This is the outer half of a toy dinosaur's right foot, a gear case on wheels, 50,000 a year; positions are from the ankle (x forward, z up; floor at −60) and outward from the mid-plane. It meets the inner half at 49.7 mm with 2.6 mm screws at (24.5, −15.5) and (−22, −27.2) and 3 mm pegs at (−42, −46) and (2, −43), and carries 2 mm gear pins at (6.2, −26.2), (13.5, −33.7), (21.4, −40.6) and (31.7, −42.4), which run from 40 mm, in the inner half, to 60 mm, and 3 mm axles at (39, −49) and (−30, −49), whose 22 mm wheels run from 61.8 to 71.8 mm. A 6 mm lever pin at (−25.5, −12.5) turns in it, has its barbs at 61.8 mm and brings up to 100 N from a lever that lies between 42 and 47 mm; a cover with 4 mm pegs at (−17.5, −37.4) and (26.5, −37.6) closes it at 77.5 mm, and a claw has 2.6 mm pegs at (44.5, −31.8) and (54.5, −36.8).

All pins and axles lie across the foot, so one injection moulding in ABS can hold them in a single direction of draw. The case is a shell with a 1.8 mm face at 61.5 mm. Outside it, an arch runs over both wheels to the cover's plane. It is left open at that end, so the wheel well draws without slides.

The axles turn directly in 3.2 mm bores about 3 mm long. The gear pins sit in blind holes with a straight land at the floor. With 0.04 mm of play in a 1.6 mm land, a pin could lean 0.5 mm over its 20 mm, so the inner half holds its other end, and the two seats together keep it upright. The lever pin has a sleeve 11.8 mm long: 100 N over 6 × 11.8 mm is 1.4 MPa on average. The lever's middle lies 11.1 mm inward of the sleeve's, so the pin can also tilt, and the sleeve's mouth then sees 1.4 × (1 + 6 × 11.1 / 11.8), about 9 MPa. ABS yields at about 40 MPa, so plain plastic will do.

Screw bosses of 6 mm with 2 mm pilots, and sockets for the pegs, stand up to the joint. The toe is a 2.5 mm plate with six-sided holes for the claw.

The part in CadQuery (millimetres):

```python
"""Right outer foot.

Outlines are drawn in the side view: X forward from the hip, Y up from the floor, with the ankle at (10, 60). Z is the distance outward from the mid-plane.
The finished solid has its origin at the ankle, on the mid-plane; its Y is the brief's z.
"""

import math
import cadquery as cq

WALL = 1.8
RIB = 1.1
DRAFT = 1.5
PIVOT_DRAFT = 0.55
PLAY = 0.25  # in a plastic pivot, on the diameter
END_PLAY = 0.3
LAND, SEAT_TAPER = 1.6, 0.012  # the straight length of a seat, and its draft beyond that
PEG = 4
SMALL_PEG = 3
S = "smooth"  # marks a point that an outline curves through; a number in its place is a corner's radius
PILOT = 2
SCREW_BOSS = 6
ANKLE = (10, 60)
LEVER_FOOT = (-15.5, 47.5)
WHEEL_D = 22
FRONT_AXLE, REAR_AXLE = (49, WHEEL_D / 2), (-20, WHEEL_D / 2)
MOTOR = (9, 41.5)
LEVER_D = 6
LEG_W = (50, 58.5)
LEG_LEVER_W = (42, 47)
FOOT_SPLIT = LEG_W[0] - END_PLAY
CASE_W = (38.5, 61.5)
FENDER_W = (21.5, 77.5)
TOE_T = 2.5
LEVER_SNAP = (LEVER_FOOT, LEVER_D, LEG_LEVER_W[0], CASE_W[1] + END_PLAY)
CASE = [(-41, 6.5, 2), (-20, 6, 30), (2, 7.8, 30), (16, 10, 30), (31, 9.3, 12), (41, 4, S), (49, 1.8, S), (55.7, 4.3, S), (58.4, 11, S), (56.3, 18.5, S), (51, 24.6, S), (44, 27.8, 1.5), (36, 45, 1.5), (20, 46, 20), (9, 48, 20),
        (-5, 48, 2), (-16, 36.5, 10), (-30, 29.5, S), (-38.3, 20.5, S)]
FENDER = [(63.2, 7.6), (63.1, 12.5, S), (59.8, 20.1, S), (52, 24.9, S), (42, 26.8, S), (26, 27.5, S), (8, 27, S), (-13, 28, S), (-27, 25.6, S), (-35.6, 18.7, S), (-38.8, 10.6)]
FENDER_STEP, FENDER_STEP_W = [(-23, 25.9), (-13, 29, S), (8, 28.2, S), (26, 28.7, S), (38, 28.2), (38, 26.4), (26, 26.8, S), (8, 26.3, S), (-13, 27.2, S)], 7
CASE_RIDGES = [(39.9, 35), (41.4, 31.8)]
TOE = [(38, 30), (53.5, 31.3, S), (66, 26.8, S), (72.7, 16.5, S), (73.5, 7, 2), (68, 5.3, S), (58, 7.5, 3), (46, 12)]
SKIRT = [(-14, 34), (-15, 41), (-13, 53.6), (-5, 52, 4), (2, 48.2, S), (9, 48.3, S), (15.5, 50, 2), (22, 48.2, 3), (31, 48.5, 2), (34, 42)]
FOOT_PANEL = [(-6, 41.5), (30, 44), (38.3, 34.5), (36.5, 32.5), (-13.5, 30), (-14, 32)]
FOOT_SCREWS = [(34.5, 44.5), (-12, 32.8)]
FOOT_PEGS = [(-32, 14), (12, 17)]
COVER_PEGS = [(-7.5, 22.6), (36.5, 22.4)]
SMALL_CLAW_PEGS, CLAW_PEG = [(54.5, 28.2), (64.5, 23.2)], 2.6
MODULE = 0.5
PINION_TEETH = 12
WHEEL_TEETH = 30
FINAL_MODULE = 0.7
FINAL_TEETH = 10
AXLE_TEETH = 18
FINAL_FACE = 4
GEAR_FACE, GEAR_STEP, GEAR_W, GEAR_PIN, GEAR_PIN_LENGTH = 2.5, 3, 41, 2, 20
GEAR_WAYS = (-47, -46, -41)
STAGES = [(PINION_TEETH, WHEEL_TEETH)] * 4 + [(FINAL_TEETH, AXLE_TEETH)]
WHEEL_AXLE_D = 3
AXLE_COLLAR = (4.4, 1)


def polar(at, length, angle):
    return at[0] + length * math.cos(math.radians(angle)), at[1] + length * math.sin(math.radians(angle))


def heading(a, b):
    return math.degrees(math.atan2(b[1] - a[1], b[0] - a[0]))


def phase(v):
    return math.atan2(v.imag, v.real)


def laid(outline, at, turn=0):
    """An outline drawn about the origin, turned and set at a place."""
    return [(*polar(polar(at, p[0], turn), p[1], turn + 90), *p[2:]) for p in outline]


def hexagon(at, flats, turn=0):
    return [(*polar(at, flats / math.sqrt(3), turn + 60 * k), 0.3) for k in range(6)]


def around(items):
    return zip(items[-1:] + items[:-1], items, items[1:] + items[:1])


def mitre(a, b, c):
    """The way that corner b moves when both its edges move 1 to the left."""
    n, m = 1j * (b - a) / abs(b - a), 1j * (c - b) / abs(c - b)
    return (n + m) / (1 + (n / m).real)


def band(line, width):
    """The outline of a strip along a line, with round ends."""
    p = [complex(*q) for q in line]
    first, last = (p[1] - p[0]) / abs(p[1] - p[0]), (p[-1] - p[-2]) / abs(p[-1] - p[-2])
    ways = [1j * first, *(mitre(*three) for three in zip(p, p[1:], p[2:])), 1j * last]
    p[0], p[-1] = p[0] - first * width * 0.45, p[-1] + last * width * 0.45
    radii = [width * 0.45, *[width] * (len(p) - 2), width * 0.45]
    left, right = ([((q + way * n * width / 2).real, (q + way * n * width / 2).imag, r) for q, n, r in zip(p, ways, radii)] for way in (1, -1))
    return right + left[::-1]


def corners(outline):
    """The outline's corners, anticlockwise, each with the radius that its edges have room for; inside corners count negative."""
    if sum(a[0] * b[1] - a[1] * b[0] for a, b, _ in around(outline)) < 0:
        outline = outline[::-1]
    points, wanted = [complex(*p[:2]) for p in outline], [p[2] if len(p) > 2 else 0.8 for p in outline]
    bend = lambda a, b, c: phase((c - b) / (b - a))
    reach = lambda a, b, c: min(abs(b - a), abs(c - b)) / 2
    points = [b - (r == S) * mitre(a, b, c) * reach(a, b, c) * math.tan(bend(a, b, c) / 4) for (a, b, c), r in zip(around(points), wanted)]
    return [(three[1], math.copysign(min(500 if r == S else r, reach(*three) / math.tan(abs(bend(*three)) / 2)), bend(*three))) for three, r in zip(around(points), wanted) if abs(bend(*three)) > 0.002]


def shrunk(outline, by):
    """The outline of what lies a wall's thickness further in; edges that vanish on the way are dropped."""
    rows = corners(outline)
    while True:
        moved = [b[0] + by * mitre(a[0], b[0], c[0]) for a, b, c in around(rows)]
        left = [((moved[k] - moved[k - 1]) / (rows[k][0] - rows[k - 1][0])).real * abs(rows[k][0] - rows[k - 1][0]) for k in range(len(rows))]
        k = left.index(min(left))
        if left[k] > 1:
            return [(p.real, p.imag, max(math.copysign(1, r) * (r - by), 0.6)) for p, (_, r) in zip(moved, rows)]
        rows[k] = ((rows[k][0] + rows[k - 1][0]) / 2, max(rows[k][1], rows[k - 1][1], key=abs))
        del rows[k - 1]


def contour(outline, level, inset=0):
    """The outline as lines and arcs at a level."""
    rows, arcs, edges = corners(outline), [], []
    spot = lambda p: cq.Vector(p.real, p.imag, level)
    for (a, _), (b, r), (c, _) in around(rows):
        u, v, sign = (b - a) / abs(b - a), (c - b) / abs(c - b), math.copysign(1, r)
        radius, half, b = max(sign * (r - inset), 0.1), abs(phase(v / u)) / 2, b + inset * mitre(a, b, c)
        arcs.append((b - u * radius * math.tan(half), b + (v - u) / abs(v - u) * radius * (1 / math.cos(half) - 1), b + v * radius * math.tan(half)))
    for _, arc, following in around(arcs):
        edges.append(cq.Edge.makeThreePointArc(*map(spot, arc)))
        if abs(following[0] - arc[2]) > 1e-6:
            edges.append(cq.Edge.makeLine(spot(arc[2]), spot(following[0])))
    return cq.Wire.assembleEdges(edges)


def tapers(foot, top, mid, edge, draft):
    """Levels and insets of a drafted feature that is widest at mid, or else at its foot, and has its top edge broken."""
    mid, slope = foot if mid is None else mid, math.tan(math.radians(draft))
    shoulder = top - math.copysign(edge, top - foot)
    levels = [foot, *[mid] * ((mid - foot) * (shoulder - mid) > 1e-6), shoulder]
    return [(z, abs(z - mid) * slope) for z in levels] + [(top, abs(shoulder - mid) * slope + 0.8 * edge)] * bool(edge)


def pad(outline, foot, top, mid=None, edge=0, draft=DRAFT, inset=0):
    """An outline extruded with draft."""
    return cq.Solid.makeLoft([contour(outline, z, inset + d) for z, d in tapers(foot, top, mid, edge, draft)], True)


def turned(at, profile):
    """A profile of radii and levels, revolved about a place."""
    return cq.Workplane("XZ", origin=(*at, 0)).polyline(profile).close().revolve(360, (0, 0, 0), (0, 1, 0)).val()


def boss(at, d, foot, top, mid=None, edge=0, draft=DRAFT):
    return turned(at, [(0, foot), *((d / 2 - inset, z) for z, inset in tapers(foot, top, mid, edge, draft)), (0, top)])


def seat_profile(r, mouth, end):
    """Radii and levels of a peg or its hole: straight over the land, drafted beyond."""
    beyond = abs(end - mouth) - LAND
    return [(r, mouth), (r, end)] if beyond < 1 else [(r, mouth), (r, mouth + math.copysign(LAND, end - mouth)), (r - beyond * SEAT_TAPER, end)]


def socket(at, mouth, floor, d=PEG):
    """The six-sided hole for a peg: its flats bite into the peg as a knurl would, and spare the boss."""
    return cq.Solid.makeLoft([contour(hexagon(at, 2 * r), z) for r, z in seat_profile(d / 2, mouth, floor)], True)


def pilot(at, mouth, floor):
    """The hole for a tapping screw."""
    return turned(at, [(0, mouth), *seat_profile(PILOT / 2, mouth, floor), (0, floor)])


def pin_seat(at, d, mouth, floor):
    """The hole for a steel pin: drafted from its mouth down to the land at its floor."""
    land = floor + math.copysign(LAND, mouth - floor)
    return turned(at, [(0, mouth), (d / 2 + abs(land - mouth) * SEAT_TAPER, mouth), (d / 2, land), (d / 2, floor), (0, floor)])


def ribs(lines, foot, top, mid=None, width=RIB + 0.2):
    return [pad(band(line, width), foot, top, mid, draft=0.7) for line in lines]


def journal(at, d, foot, neck, beyond=0, edge=0):
    """A pivot pin, or its bore: d across at its neck, and drafted all the way from its foot."""
    return boss(at, d + 2 * abs(neck - foot) * math.tan(math.radians(PIVOT_DRAFT)), foot, neck + math.copysign(beyond, neck - foot), edge=edge, draft=PIVOT_DRAFT)


def bore(at, d, foot, neck):
    return journal(at, d + PLAY, foot, neck, beyond=1)


def pieces(*solids):
    """Several solids on one workplane, to be joined or cut together."""
    return cq.Workplane().newObject(solids)


def gear_centres():
    """The motor, the four compound gears and the front axle."""
    step, last = MODULE * sum(STAGES[0]) / 2, FINAL_MODULE * sum(STAGES[-1]) / 2
    centres = [MOTOR]
    for way in GEAR_WAYS:
        centres.append(polar(centres[-1], step, way))
    gap = math.dist(centres[-1], FRONT_AXLE)
    aside = math.degrees(math.acos((step ** 2 + gap ** 2 - last ** 2) / (2 * step * gap)))
    return [*centres, polar(centres[-1], step, heading(centres[-1], FRONT_AXLE) + aside), FRONT_AXLE]


def fender(half):
    """The arch over the inner (0) or outer (1) wheels; it is open at its end, where the cover closes it."""
    face, end, way = CASE_W[half], FENDER_W[half], 2 * half - 1
    well = shrunk([(FENDER[0][0] + 0.3, -10), *((*p[:2], S) for p in FENDER), (FENDER[-1][0] - 5, -10)], WALL - 0.1)
    return pad([*FENDER, (12, 17)], face - way * 0.5, end, draft=0.6).cut(pad(well, end + way * 0.1, face, draft=0.6, inset=-0.15))


def cover_boss(at):
    """It hangs from the fender's arch."""
    r = PEG / 2 + WALL
    return laid([(-r, -r, r), (r, -r, r), (r, r + 0.3, 0.4), (-r, r + 0.3, 0.4)], at)


def axle_gear_levels():
    return GEAR_W + 4 * GEAR_STEP, GEAR_W + 4 * GEAR_STEP + FINAL_FACE


def foot_shell(half):
    """What both halves of a foot share: gear case, toe, fender, sockets for the cover, and the bearings of gears and axles."""
    face, end, way = CASE_W[half], FENDER_W[half], 2 * half - 1
    parting, back = face - way * TOE_T, face - way * WALL
    pins, axles = gear_centres()[1:5], (FRONT_AXLE, REAR_AXLE)
    reach = [GEAR_W + k * GEAR_STEP + (GEAR_STEP + width + 0.5 if half else -0.2) for k, width in enumerate([GEAR_FACE] * 3 + [FINAL_FACE])]
    pin_floor = sum(CASE_W) / 2 + way * (GEAR_PIN_LENGTH / 2 + 0.1)
    bearing, r = axle_gear_levels()[1] + AXLE_COLLAR[1] + END_PLAY + 0.2 if half else back + 2, (WHEEL_AXLE_D + PLAY - 0.05) / 2
    return (
        cq.Workplane()
        .union(pieces(pad(CASE, FOOT_SPLIT, face, mid=parting, draft=1), pad(TOE, parting, face), fender(half), *(boss(p, 2.6, FOOT_SPLIT, face, mid=parting, draft=1) for p in CASE_RIDGES)))
        .union(pieces(pad(FENDER_STEP, face - way * 0.5, face + way * FENDER_STEP_W, draft=0.8), *(pad(cover_boss(p), face - way * 0.5, end, draft=0.6) for p in COVER_PEGS)))
        .cut(pieces(pad(shrunk(CASE, 1.6), FOOT_SPLIT - way * 0.1, back, draft=1)))
        .union(pieces(*(boss(p, 4.4, back + way * 0.2, w, draft=0.6) for p, w in zip(pins, reach)), *(boss(p, WHEEL_AXLE_D + 3.2, back + way * 0.2, bearing) for p in axles)))
        .cut(pieces(*(pad(hexagon(p, CLAW_PEG), parting - way, face + way, draft=0) for p in SMALL_CLAW_PEGS), *(socket(p, end, face + way * 0.5) for p in COVER_PEGS)))
        .cut(pieces(*(turned(p, [(0, bearing), (r + 0.4, bearing), (r + 0.03, bearing + way * 0.4), (r, face), (0, face)]) for p in axles)))
        .cut(pieces(*(pin_seat(p, GEAR_PIN + 0.04, w - way * 0.1, pin_floor) for p, w in zip(pins, reach))))
    )


face = CASE_W[1]
parting, back = face - TOE_T, face - WALL
shell = foot_shell(1)
part = (
    shell
    .union(pieces(pad(SKIRT, parting, face).cut(pad(shrunk(CASE, 1), 50, back + 0.1)), boss(LEVER_FOOT, 13, parting, face), boss(LEVER_FOOT, LEVER_D + 4, parting, FOOT_SPLIT), *ribs([[polar(LEVER_FOOT, 4, -40), polar(LEVER_FOOT, 8, -40)]], parting, FOOT_SPLIT + 1)))
    .union(pieces(*(boss(p, SCREW_BOSS, FOOT_SPLIT, face, mid=parting) for p in FOOT_SCREWS), *(boss(p, SMALL_PEG + 3.4, back + 0.2, FOOT_SPLIT) for p in FOOT_PEGS)))
    .cut(pieces(bore(*LEVER_SNAP), pad(FOOT_PANEL, face + 0.1, face - 0.4), *(pilot(p, FOOT_SPLIT, back) for p in FOOT_SCREWS), *(socket(p, FOOT_SPLIT, back - 0.3, SMALL_PEG) for p in FOOT_PEGS)))
)

result = part.translate((-ANKLE[0], -ANKLE[1], 0))
```
